- Closes the idler end of a linear axis's body and takes the belt's tension.
- Datum: the body's end face, with h 0 and y 0 on the idler's axis; depths count outward.
- Body: M6 threads, 20 deep, at y ±39, h 39 and y ±31.5, h -32.5.
- Idler bracket: hangs on the inner side, from h -14 to 25; M4 threads at y ±35, h -9.5 and 18.
- Belt tension: M5 cap screws at y ±27, h 0, 500 N each. M5 locking screws at y ±37, h 0 are reached from outside.
- End cap: pocket 94 square, 9 deep, open at the top over 70 mm; two M3 screws from the left side, seen from outside, at depth 5, h -22 and 28.
- Dust strip: 66 wide, clamped at h 50 by M3 screws at y ±24, depth 5.
- Emergency stop: the bracket pushes outward with 19.5 kN, centred on h 7.
- Quantity: 400 a year.

The cap's pocket leaves 9 mm of depth, so the plate is 8 mm thick and 93.8 mm square, milled from 6061. The M6 and M4 heads are countersunk flush. The tension screws' heads sit 4.5 mm deep, so they stand out 0.5 mm and still clear the cap by 0.5 mm.

The emergency stop sets the strength. The bracket pushes the plate off the body while the M6 screws hold it above and below. The lower screws take 4.4 kN each, 18.5 mm from the bracket. Across the row of M5 holes, the weakest section, that gives 81,000 / 350 = 231 MPa, barely under the yield of 6061-T6, about 240 MPa.

From the upper edge a seat 64 mm wide rises to h 50, through the cap's opening. The dust strip is clamped there, so the cap comes off without disturbing it. The M3 threads for strip and cap lie in the plate's edges, 5 mm from the body.

The model, in CadQuery:

```python
"""Tension plate. z = 0 lies on the body's end, with the origin in line with the idler. Seen from outside, x points right, along the brief's y, and y points up, as its h. The dust strip is clamped on the seat that rises from its upper edge."""

import cadquery as cq

STROKE = 2150
LENGTH = STROKE + 545
HEIGHT = 100
CAP_LENGTH, HOUSING_LENGTH = 12, 100
BODY_END = LENGTH - HOUSING_LENGTH
SHAFT_H = 50
PITCH = {3: 0.5, 4: 0.7, 5: 0.8, 6: 1}
CLEAR = {3: 3.4, 4: 4.5, 5: 5.5, 6: 6.6}
COUNTERBORE = {3: 6, 4: 8, 5: 9.5, 6: 11}
SUNK_HEAD = 2.24
UPPER_PORT = (39, 89)
LOWER_PORT = (31.5, 17.5)
PORTS = [(s * y, h) for y, h in (UPPER_PORT, LOWER_PORT) for s in (-1, 1)]
CLAMP_WIDTH = 10
CLAMP_XS = (CAP_LENGTH - CLAMP_WIDTH / 2, BODY_END + CLAMP_WIDTH / 2)
CLAMP_SCREW_YS = (-24, 24)
BRACKET_SCREWS = [(y, h) for y in (-35, 35) for h in (-9.5, 18)]
PULL_YS = (-27, 27)
LOCK_YS = (-37, 37)
CAP_POCKET = 94
CAP_PLAY = 0.2
CAP_SCREW_OUT, CAP_SCREW_HS = CAP_LENGTH - CLAMP_XS[0], (-22, 28)
TENSION_PLATE, TENSION_PLATE_THICK, TENSION_PLATE_R, TENSION_SCREW_SUNK = CAP_POCKET - CAP_PLAY, 8, 6, 4.5
STRIP_SEAT, STRIP_SEAT_R = 64, 2.5
FAR = (0, 1, 0)
BACK = (-1, 0, 0)


def facing(way, x, y, z):
    """A plane on a face that looks that way."""
    return cq.Plane(origin=(x, y, z), xDir=(0, 1, 0) if abs(way[0]) == 1 else (1, 0, 0), normal=way)


def tap(plane, points, m, depth):
    """Blind threads, drilled three pitches deeper."""
    d, drilled = m - PITCH[m], depth + 3 * PITCH[m]
    thread = (
        cq.Workplane("XZ")
        .polyline([
            (0, 0),
            (m / 2, 0),
            (m / 2, -depth),
            (d / 2, -depth),
            (d / 2, -drilled),
            (0, -drilled - 0.3 * d),
        ])
        .close()
        .revolve(360, (0, 0), (0, 1))
        .val()
    )
    return cq.Workplane(plane).pushPoints(points).eachpoint(lambda place: thread.moved(place), True)


top, edge = HEIGHT - SHAFT_H, TENSION_PLATE / 2
plate = (
    cq.Workplane("XY")
    .rect(TENSION_PLATE, TENSION_PLATE)
    .extrude(TENSION_PLATE_THICK)
    .edges("|Z")
    .fillet(TENSION_PLATE_R)
    .union(cq.Workplane("XY").center(0, top / 2).rect(STRIP_SEAT, top).extrude(TENSION_PLATE_THICK))
)
plate = (
    plate.edges("|Z")
    .filter(lambda e: abs(abs(e.Center().x) - STRIP_SEAT / 2) < 0.1 and abs(e.Center().y - edge) < 0.1)
    .fillet(STRIP_SEAT_R)
)
plate = (
    plate.faces(">Z")
    .workplane(origin=(0, 0, TENSION_PLATE_THICK))
    .pushPoints([(y, h - SHAFT_H) for y, h in PORTS])
    .cskHole(CLEAR[6], SUNK_HEAD * 6, 90)
    .pushPoints(BRACKET_SCREWS)
    .cskHole(CLEAR[4], SUNK_HEAD * 4, 90)
    .pushPoints([(y, 0) for y in PULL_YS])
    .cboreHole(CLEAR[5], COUNTERBORE[5], TENSION_SCREW_SUNK)
    .pushPoints([(y, 0) for y in LOCK_YS])
    .hole(CLEAR[5])
    .cut(tap(facing(FAR, 0, top, CAP_SCREW_OUT), [(y, 0) for y in CLAMP_SCREW_YS], 3, 9))
    .cut(tap(facing(BACK, -edge, 0, CAP_SCREW_OUT), [(h, 0) for h in CAP_SCREW_HS], 3, 8))
)

result = plate
```
